- Cross-piece that carries one end of a light way cover over a tester's moving table; 80 a year.
- Datum: midway between two posts, level with their tops; y along the line of posts, mm.
- Posts: hexagonal, 7 across flats, at y ±46, with M4 threads 8 deep.
- Way cover: its web is 60 wide and rests 10 above the datum. It has a 4 mm floor with countersunk M4 × 12 screws at y ±18.
- The bar travels ±102 along y, through an opening in a fixed deck. The opening ends at y ±153, and 8 mm to one side of the posts' line. The deck's underside is 7.1 above the datum.
- Load: half of about 0.3 kg.
- Wear debris may fall on it.

Travel sets the shape. To hold both posts the bar is 104 mm long, so at the end of the stroke it reaches y 154, 1 mm under the deck's edge. Its ends are therefore only 6 mm thick and pass 1.1 mm below the deck. The middle 60 mm rises to 10 mm to meet the cover's web; it gets no further than y 132, well inside the opening.

The width is 12 mm, which leaves 2 mm to the side of the opening and takes the heads of M4 countersunk screws. Those sit flush in the thin ends. M4 × 12 leaves 6 mm in the post.

The cover's screws go into threads right through the 10 mm middle, with 8 mm engaged.

The load is trivial. 6061-T6, milled from above and faced to thickness, matches the pieces around it.

The model, in build123d:

```python
"""Bridge bar."""

import math
from collections import Counter
from build123d import *

UP = (0, 0, 1)
DOWN = (0, 0, -1)
BACK = (0, 1, 0)
LEFT = (-1, 0, 0)
RIGHT = (1, 0, 0)
SIDES = (-1, 1)
CUT = Mode.SUBTRACT
FOOT_GAP = 3
PLINTH_T = 28
FLOOR = FOOT_GAP + PLINTH_T
RAIL_H = 12.5
RAIL_PITCH = 60
RAIL_SUNK = 5.3
SLIDE_W = 34
SLIDE_H = 24
SLIDE_HOLES = 26
RIB_H = 19
SCREW_W = 21
DECK_W = RIB_H + SLIDE_H
DRIVE_END = 6
NUT_FLANGE = 5
NUT_HOLES = 14.5
HOUSING_L = 28
HOUSING_HOLES = (8, 14.5)
BLOCK_L = 62
BLOCK_LIP = 5
BLOCK_FLOOR = 9
BLOCK_HOLES_U, BLOCK_HOLES_V = (24, 47), 22
BEARING = (8, 22, 7)
PAIR_L = 2 * BEARING[2]
CAP_HOLES = 16.5
SUPPORT_L = 12
SUPPORT_FOOT = 10
SUPPORT_HOLES = 17.2
SUPPORT_DOWELS = 8
REGISTER = (-8, SLIDE_W / 2 + 2)  # from a block's middle to the pin that lies against its reference side
BUMPER = (21, 13, 5)
MOTOR_PCD = 46
MOTOR_SHAFT = (8, 25)
MOTOR_FLANGE = 5
MOTOR_HOLE = MOTOR_PCD / 2 / math.sqrt(2)
COUPLING_U = 24
COUPLING_SCREWS = (4.5, 21.5)
FLAT = 0.5
KEEPER = 12.8
SCALE_V = 25.3
SCALE = (10, 12)
READER_HOLES = 9
SWITCH, SWITCH_EYE, SWITCH_HOLE = (24, 10, 5), 8, 6
TRIP, OVERTRAVEL = 1, 2  # past each end of the working travel the limit sensor trips, and then the bumper meets
PLATE_T = 10
TABLE_Y, X_TRAVEL, Y_TRAVEL = 12, 100, (87, 63)  # strokes along the table's own axes; its X runs along the bar's y
Y_MIDDLE = (Y_TRAVEL[1] - Y_TRAVEL[0]) / 2
TABLE_BASE = (340, 8)
POST_UV, POST_H, BAR, BAR_END = (137, 46), 40, (12, 104, 10), 6
BRIDGE_WEB = 60
BRIDGE_HOLES = 18
BRIDGE_FLOOR = 4
PITCH = {2: 0.4, 2.5: 0.45, 3: 0.5, 4: 0.7, 5: 0.8, 6: 1, 8: 1.25}
CLEAR = {2: 2.4, 2.5: 2.9, 3: 3.4, 4: 4.5, 5: 5.5, 6: 6.6, 8: 9}
COUNTERBORE = {2.5: 5.2, 3: 6.5, 4: 8.2, 5: 10, 6: 11, 8: 15}
STANDARD = {"Cap screw": "ISO4762", "Button screw": "ISO7380", "Flat screw": "ISO10642", "Set screw": "ISO4026"}
DOWEL = (4, 10)


def frame(origin, z=UP, x=None):
    return Location(Plane(origin, x_dir=x, z_dir=z))


def point(place, *xyz):
    return [round(v, 3) for v in (place * Pos(*xyz)).position]


def way(place, direction):
    return [round(v, 4) for v in (place * Pos(*direction)).position - place.position]


def square(a, b):
    return [(i * a, j * b) for i in SIDES for j in SIDES]


class Fasteners:
    """A pattern of like fasteners. Both pieces that it joins take their holes from it."""
    count, patterns = Counter(), []

    def __init__(self, piece, bought, direction, points, within, body):
        self.piece, self.bought, self.body = piece, bought, body
        self.faces = [within * frame(p, direction) for p in points]
        self.way = way(within, direction)
        self.names = [f"{piece}-{self.count[piece] + k + 1}" for k in range(len(points))]
        self.count[piece] += len(points)
        self.patterns.append(self)


class Screws(Fasteners):
    """The points lie on the outer face; grip is the way from there to the thread, sunk the depth of the counterbore."""

    def __init__(self, kind, d, length, direction, points, grip, sunk=0, within=Pos(), body="frame"):
        super().__init__(f"{kind} M{d}x{length}", f"{STANDARD[kind]} M{d}x{length}", direction, points, within, body)
        self.kind, self.d, self.length, self.grip, self.sunk = kind, d, length, grip, sunk
        self.places = [face * Pos(0, 0, -sunk) for face in self.faces]


class Dowels(Fasteners):
    """The points lie in the joint; the pins are pressed into the piece below it."""

    def __init__(self, direction, points, host, within=Pos(), body="frame"):
        super().__init__("Dowel", "ISO2338 %dx%d" % DOWEL, direction, points, within, body)
        self.host, self.length = host, DOWEL[1]
        self.places = [face * Pos(0, 0, -DOWEL[1] / 2) for face in self.faces]


def rail_holes(length, pitch=RAIL_PITCH):
    count = int((length - 20) // pitch) + 1
    return [(k - (count - 1) / 2) * pitch for k in range(count)]


class Stage:
    """One ball-screw axis. In its frame x points to the motor, and z = 0 is the floor of the channel.

    Two pins in the moving plate square it to the blocks of one rail; register names that rail and the side of it."""

    def __init__(self, at, fixed, moving, turning, pieces, floor, plate, gauge, rail, slides, register, nut, travel, scaled):
        self.at, self.floor, self.gauge, self.rail, self.slides, self.nut = at, floor, gauge, rail, slides, nut
        self.range = [-travel[0] - OVERTRAVEL, travel[1] + OVERTRAVEL]
        (host, housing, carried), middle = pieces, nut + sum(self.range) / 2
        self.scale = scale = self.range[1] - self.range[0] + 24 if scaled else 0
        self.block = nut + self.range[1] + HOUSING_L / 2 + BUMPER[2] + BLOCK_LIP
        self.end = nut + self.range[0] - HOUSING_L / 2 - NUT_FLANGE - BUMPER[2]
        self.block_at, self.support_at = at * Pos(self.block, 0, 0), at * Pos(self.end, 0, 0)
        self.housing_at, self.plate_at = at * Pos(nut, 0, SCREW_W), at * Pos(0, 0, DECK_W)
        self.rails_at = [at * Pos(rail[0], s * gauge, RIB_H) for s in SIDES]
        self.slides_at = [at * Pos(u, s * gauge, RIB_H) for s in SIDES for u in slides]
        self.switches_at = [at * Pos(nut + s * (t + TRIP + HOUSING_L / 2 - SWITCH_EYE), 0, 0) * Rot(0, 0, 90 + 90 * s) for s, t in zip(SIDES, travel)]
        self.scale_at, self.reader_at = at * Pos(middle, SCALE_V, 0), at * Pos(nut, SCALE_V, DECK_W)
        self.motor_at = self.on_screw(self.block + BLOCK_L)
        top = DECK_W + plate
        on_base, on_plate = dict(within=at, body=fixed), dict(within=at, body=moving)
        self.rail_screws = Screws("Cap screw", 4, 16, UP, [(rail[0] + u, s * gauge, RIB_H + RAIL_H) for s in SIDES for u in rail_holes(rail[1])], RAIL_H, RAIL_SUNK, **on_base)
        self.block_screws = Screws("Cap screw", 4, 16, UP, [(self.block + u, s * BLOCK_HOLES_V, BLOCK_FLOOR) for s in SIDES for u in BLOCK_HOLES_U], BLOCK_FLOOR, **on_base)
        self.block_dowels = Dowels(UP, [(self.block + sum(BLOCK_HOLES_U) / 2, s * BLOCK_HOLES_V, 0) for s in SIDES], host, **on_base)
        self.support_screws = Screws("Cap screw", 4, 16, UP, [(self.end - SUPPORT_L / 2, s * SUPPORT_HOLES, SUPPORT_FOOT) for s in SIDES], SUPPORT_FOOT, **on_base)
        self.support_dowels = Dowels(UP, [(self.end - SUPPORT_L / 2, s * SUPPORT_DOWELS, 0) for s in SIDES], host, **on_base)
        self.cap_screws = Screws("Cap screw", 4, 20, LEFT, [(self.block - BLOCK_LIP, s * CAP_HOLES, SCREW_W) for s in SIDES], BLOCK_LIP + PAIR_L, 4.5, **on_base)
        self.keeper_screw = Screws("Button screw", 4, 6, LEFT, [(self.end - SUPPORT_L, 0, SCREW_W - KEEPER)], 0, **on_base)  # its head keeps the floating bearing in
        self.coupling_screws = Screws("Set screw", 3, 6, UP, [(self.block + COUPLING_U + u, 0, SCREW_W + d / 2 - FLAT + 6) for u, d in zip(COUPLING_SCREWS, (DRIVE_END, MOTOR_SHAFT[0]))], 0, within=at, body=turning)
        self.motor_screws = Screws("Cap screw", 4, 12, RIGHT, [(self.block + BLOCK_L + MOTOR_FLANGE, s * MOTOR_HOLE, SCREW_W + s * MOTOR_HOLE) for s in SIDES], MOTOR_FLANGE, **on_base)
        self.switch_screws = Screws("Flat screw", 3, 10, UP, [point(at.inverse() * p, SWITCH_HOLE, 0, SWITCH[2]) for p in self.switches_at], SWITCH[2], **on_base)
        self.nut_screws = Screws("Cap screw", 4, 12, LEFT, [(nut - HOUSING_L / 2 - NUT_FLANGE, s * NUT_HOLES, SCREW_W) for s in SIDES], NUT_FLANGE, **on_plate)
        self.slide_screws = Screws("Cap screw", 4, 10, UP, [(u, s * gauge + t * SLIDE_HOLES / 2, top) for s in SIDES for t in SIDES for u in slides], plate, plate - 5.5, **on_plate)
        self.housing_screws = Screws("Cap screw", 4, 12, UP, [(nut + u, v, top) for u, v in square(*HOUSING_HOLES)], plate, plate - 5.5, **on_plate)
        self.housing_dowels = Dowels(UP, [(nut, s * HOUSING_HOLES[1], DECK_W) for s in SIDES], housing, **on_plate)
        self.register_pins = Dowels(DOWN, [(u + REGISTER[0], register[0] * gauge + register[1] * REGISTER[1], DECK_W) for u in slides], carried, **on_plate)
        if scale:
            self.scale_screws = Screws("Cap screw", 3, 12, UP, [(middle + s * (scale / 2 - 4), SCALE_V, SCALE[1]) for s in SIDES], SCALE[1], 5, **on_base)
            self.reader_screws = Screws("Cap screw", 3, 12, UP, [(nut + s * READER_HOLES, SCALE_V, top) for s in SIDES], plate, 3.5, **on_plate)

    def on_screw(self, u):
        """A place on the screw's axis: z points to the motor, y away from the floor."""
        return self.at * frame((u, 0, SCREW_W), RIGHT, BACK)


X = Stage(frame((0, TABLE_Y, FLOOR + TABLE_BASE[1]), UP, LEFT), "frame", "saddle", "x screw", ("Table base-1", "Nut housing-1", "Saddle-1"), TABLE_BASE[1], PLATE_T,
          gauge=75, rail=(0, 320), slides=(-34, 34), register=(-1, -1), nut=-22, travel=(X_TRAVEL, X_TRAVEL), scaled=True)
Y = Stage(frame(point(X.at, 0, 0, DECK_W + PLATE_T), UP, BACK), "saddle", "carrier", "y screw", ("Saddle-1", "Nut housing-2", "Carrier-1"), PLATE_T, PLATE_T,
          gauge=48, rail=(Y_MIDDLE, 260), slides=(-30, 30), register=(-1, -1), nut=0, travel=Y_TRAVEL, scaled=True)
BAR_AT = [Y.at * Pos(Y_MIDDLE + s * POST_UV[0], 0, RIB_H + POST_H) for s in SIDES]
BRIDGE_AT = Y.at * Pos(0, 0, RIB_H + POST_H + BAR[2])
BAR_SCREWS = [Screws("Flat screw", 4, 12, UP, [(0, s * POST_UV[1], BAR_END) for s in SIDES], BAR_END, within=at, body="saddle") for at in BAR_AT]
BRIDGE_SCREWS = Screws("Flat screw", 4, 12, UP, [(Y_MIDDLE + u, v, BRIDGE_FLOOR) for u, v in square(POST_UV[0], BRIDGE_HOLES)], BRIDGE_FLOOR, within=BRIDGE_AT, body="saddle")


def slab(length, width, z0, z1, radius=0, at=(0, 0), plane=Plane.XY, mode=Mode.ADD):
    """A rectangle with round corners, extruded from z0 to z1 of the plane."""
    with BuildSketch(plane.offset(z0)) as outline:
        with Locations(at):
            if 2 * radius >= min(length, width):
                SlotOverall(max(length, width), min(length, width), rotation=90 * (width > length))
            elif radius:
                RectangleRounded(length, width, radius)
            else:
                Rectangle(length, width)
    extrude(outline.sketch, amount=z1 - z0, dir=plane.z_dir, mode=mode)


def rod(d, z0, z1, at=(Pos(),), mode=Mode.ADD):
    with Locations(*[place * Pos(0, 0, (z0 + z1) / 2) for place in at]):
        Cylinder(d / 2, abs(z1 - z0), mode=mode)


def bore(d, z0, z1, at=(Pos(),)):
    rod(d, z0, z1, at, CUT)


def sink(d, depth, at, width=None):
    """A countersink or lead-in at the mouth of a hole, of 90 degrees unless its width is given."""
    with Locations(*[place * Pos(0, 0, -depth / 2) for place in at]):
        Cone(d / 2, d / 2 + (width or depth), depth, mode=CUT)


def local(pattern, place):
    return [place.inverse() * face for face in pattern.faces]


def clearance(place, *patterns):
    for s in patterns:
        at = local(s, place)
        bore(CLEAR[s.d], 0, -s.grip, at)
        if s.sunk:
            bore(COUNTERBORE[s.d], 0, -s.sunk, at)
        if s.kind == "Flat screw":
            sink(CLEAR[s.d], (2.24 * s.d - CLEAR[s.d]) / 2, at)


def threaded(d, depth, at, start=0):
    bore(d, -start, -start - depth, at)
    bore(round(d - PITCH[d], 1), -start, -start - depth - 2 * PITCH[d], at)


def tapped(place, *patterns, through=0):
    for s in patterns:
        if through:
            bore(s.d, -s.grip, -s.grip - through, local(s, place))
        else:
            threaded(s.d, math.ceil(s.length + s.sunk - s.grip + 1.5 * PITCH[s.d]), local(s, place), s.grip)


with BuildPart() as bar:
    slab(*BAR[:2], 0, BAR_END)
    slab(BAR[0], BRIDGE_WEB, 0, BAR[2])
    clearance(BAR_AT[0], BAR_SCREWS[0])
    tapped(BAR_AT[0], BRIDGE_SCREWS, through=BAR[2])

result = bar.part
```
